- Turns one gripper finger from a central worm.
- Datum: pivot axis; X outward, Y along the gripper with the finger shut. The finger opens 53 degrees, from +Y toward +X.
- Pivot: hardened 4 mm pin in a fork 10.6 mm wide.
- Worm: axis 19.9 mm from the pivot toward -X, hardened steel, module 0.8, one start, 16.6 mm pitch diameter. With the finger 30 degrees open, a thread groove is centred at pivot height.
- Finger: inner face at X 1.35, butt at Y 3.8, 4.8 mm thick; M3 screw at Y 7.2. Its cheeks straddle 5.6 mm.
- Stop: 6 mm rubber sleeve, 8 mm below the pivot.
- A spring wire of 0.5 mm hooks in at X -2.2, Y 4.5; a guard's M2 screw at X -7.8, Y 0.3.
- Torque: 0.15 N m rated, 1.26 N m peak.
- Two sister pieces mesh at other thread phases and must not be confused with it.
- 1,000 a year.

Sliding on a hardened worm and a hardened pin calls for bronze. The blank is turned and milled, and its teeth are hobbed as part of a 29-tooth worm wheel with 11.6 mm pitch radius, which fills the centre distance.

The peak torque puts 1.26 / 0.0116 = 109 N on the teeth. At 5.6 mm width that is about 70 MPa in bending. A throated rim wraps the worm, so the flanks bear along a line. Only nine gaps are cut, enough for the swing.

The hub is 10.45 mm long, leaving 0.15 mm in the fork, and runs directly on the pin in a 4.03 mm bore. The finger stands on a shoulder against a flat lug, which is tapped M3.

A bay round the rubber sleeve leaves 0.3 mm, so its ends touch about 2 degrees beyond the working swing. One drilled dot marks this thread phase.

CAD program (build123d, mm):

```python
"""Sector A."""

import math
from build123d import *

LEAD_IN = 0.3
UP = (Align.CENTER, Align.CENTER, Align.MIN)
STOP_R = 8
BUFFER_D = 6
BUFFER_PLAY = 0.3
MARK_D = 1
MARK_PITCH = 1.8
MODULE, STARTS, TEETH, WORM_D, PRESSURE, BACKLASH = 0.8, 1, 29, 16.6, 20, 0.03
PITCH = math.pi * MODULE
LEAD = STARTS * PITCH
LEAD_ANGLE = math.degrees(math.atan(STARTS * MODULE / WORM_D))
WHEEL_R = MODULE * TEETH / 2
PIVOT_R = WORM_D / 2 + WHEEL_R
SECTOR_W, RIM_R, ROOT_ARC_R, HUB_W, HUB_D, PIVOT_BORE = 5.6, 12.65, 10, 10.45, 6.5, 4.03
LUG_BACK, LUG_R, HEEL, SECTOR_CORNER_R, SEAT_CORNER_R, TOOTHED_ARC = -4.5, 10.5, -1, 1.65, 0.85, (160, 252)
SECTOR_MARK, HOOK_HOLE, HOOK_HOLE_D, HOOK_MOUTH = (-8.2, -4.2), (-2.2, 4.5), 1, (1.8, 0.7)
POSE, SWING = 30, 53
SEAT_X = 1.35
FINGER_T = 4.8
BUTT = 3.8
FINGER_SCREW_Y = 7.2
GUARD_SCREW = (-7.8, 0.3)


def tan(degrees):
    return math.tan(math.radians(degrees))


def polar(radius, degrees):
    return radius * math.cos(math.radians(degrees)), radius * math.sin(math.radians(degrees))


def turned(*profile):
    """A body of revolution about Z from (radius, Z) corners."""
    with BuildPart() as body:
        with BuildSketch(Plane.XZ):
            Polygon(*profile, align=None)
        revolve()
    return body.part


def round_about(shape, angles):
    return [Rot(0, 0, a) * shape for a in angles]


def mark():
    """A spot-drilled dot at Z = 0. One, two or three of them pair each sector with its fork."""
    return turned((0, 0.5), (MARK_D / 2, 0.5), (MARK_D / 2, 0), (0, -MARK_D / 2))


def sector_gaps(station):
    """Angles of a sector's tooth gaps. Each station meets the worm a third of a lead higher."""
    step = 360 / TEETH
    gap = 180 + POSE - math.degrees(station * LEAD / 3 / WHEEL_R) + step / 2
    first, last = (round((a - gap) / step) for a in TOOTHED_ARC)
    return [gap + k * step for k in range(first, last + 1)]


def sector_marks(station):
    return [(SECTOR_MARK[0] + k * MARK_PITCH, SECTOR_MARK[1]) for k in range(station + 1)]


def sector_outline(station):
    """What is left of the wheel: toothed arc, finger seat, shoulder, and the bay whose ends meet the stop buffer just past the commanded range."""
    gaps, back = sector_gaps(station), SEAT_X + FINGER_T
    beyond = lambda start, angle: tuple(s + (g - s) * (1 + 2 / math.dist(start, polar(WHEEL_R, angle))) for s, g in zip(start, polar(WHEEL_R, angle)))
    ends, half = (-90, SWING - 90), BUFFER_D / 2 + BUFFER_PLAY
    at_buffer = lambda angle, side, reach=0: tuple(Vector(polar(STOP_R + reach, angle)) + Vector(polar(half, angle + side * 90)))[:2]
    ledge, seat = (LUG_BACK, BUTT), (SEAT_X, BUTT)
    lug = [(x, math.sqrt(LUG_R**2 - x**2)) for x in (SEAT_X, LUG_BACK)]
    bay = [polar(STOP_R - half, angle) for angle in ends]
    shut, heel = at_buffer(ends[0], -1, 0.6), at_buffer(ends[1], 1, 1)
    with BuildSketch() as outline:
        with BuildLine():
            first, last = beyond(ledge, gaps[0]), beyond(shut, gaps[-1])
            Polyline(lug[1], ledge, first, (-14, first[1]), (-14, -14), (last[0], -14), last, shut, at_buffer(ends[0], -1))
            RadiusArc(at_buffer(ends[0], -1), bay[0], half)
            RadiusArc(*bay, half - STOP_R)
            RadiusArc(bay[1], at_buffer(ends[1], 1), half)
            Polyline(at_buffer(ends[1], 1), heel, (heel[0], HEEL), (back, 1.8), (back, BUTT), seat, lug[0])
            RadiusArc(*lug, -LUG_R)
        make_face()
        fillet([outline.vertices().sort_by_distance((*corner, 0))[0] for corner in (ledge, (back, 1.8))], SECTOR_CORNER_R)
        fillet(outline.vertices().sort_by_distance((*seat, 0))[0], SEAT_CORNER_R)
    return outline.sketch


def throat(z, radius):
    """How far a cylinder round the worm's axis falls away at z from the wheel's middle."""
    return radius - math.sqrt(radius**2 - z**2)


def tooth_gap(z):
    """A worm wheel's tooth gap at z: the involute that the worm's section there generates, so that the flanks wrap the worm and bear along a line."""
    base, root = WHEEL_R * math.cos(math.radians(PRESSURE)), WHEEL_R - 1.25 * MODULE + throat(z, ROOT_ARC_R)
    width, foot = PITCH / 2 + BACKLASH - 2 * throat(z, WORM_D / 2) * tan(PRESSURE), max(base + 0.05, root + 0.2)
    involute = lambda r: math.sqrt((r / base) ** 2 - 1) - math.acos(base / r)
    half = lambda r: math.degrees(width / (2 * WHEEL_R) + involute(r) - involute(WHEEL_R))
    with BuildSketch() as space:
        with BuildLine():
            flanks = [ThreePointArc(*(polar(r, side * half(r)) for r in (foot, WHEEL_R + 0.1, RIM_R + 0.1))) for side in (1, -1)]
            Polyline(flanks[0] @ 0, polar(root, half(foot)), polar(root, -half(foot)), flanks[1] @ 0)
            Line(flanks[0] @ 1, flanks[1] @ 1)
        make_face()
    return Pos(0, 0, z) * Rot(0, 0, math.degrees(z * tan(LEAD_ANGLE) / WHEEL_R)) * space.sketch.face()


def ring(bore, outside, length):
    with BuildPart() as body:
        Cylinder(outside / 2, length, align=UP)
        Hole(bore / 2)
    return body.part


station = 0

with BuildPart() as gap:
    loft([tooth_gap(k * (SECTOR_W / 4 + 0.05)) for k in range(-2, 3)])
with BuildPart() as wheel:
    Cylinder(HUB_D / 2, HUB_W)
    Hole(PIVOT_BORE / 2)
    chamfer(wheel.edges().filter_by(GeomType.CIRCLE), LEAD_IN)
    add(Pos(0, 0, -SECTOR_W / 2) * ring(HUB_D - 1, 2 * RIM_R, SECTOR_W))
    Torus(PIVOT_R, WORM_D / 2 - MODULE, mode=Mode.SUBTRACT)
    add(round_about(gap.part, sector_gaps(station)), mode=Mode.SUBTRACT)
    extrude(sector_outline(station), amount=HUB_W, both=True, mode=Mode.INTERSECT)
    for at, d in ((GUARD_SCREW, 2), (HOOK_HOLE, HOOK_HOLE_D)):
        with Locations(at):
            Hole(d / 2)
    with Locations((*HOOK_HOLE, -SECTOR_W / 2)):  # room for the bend of the spring's hook
        Cylinder(HOOK_MOUTH[0] / 2, HOOK_MOUTH[1], align=UP, mode=Mode.SUBTRACT)
    with Locations(((SEAT_X + LUG_BACK) / 2, FINGER_SCREW_Y)):
        Cylinder(1.5, SEAT_X - LUG_BACK, rotation=(0, 90, 0), mode=Mode.SUBTRACT)
    add([Pos(*at, SECTOR_W / 2) * mark() for at in sector_marks(station)], mode=Mode.SUBTRACT)

result = wheel.part
```
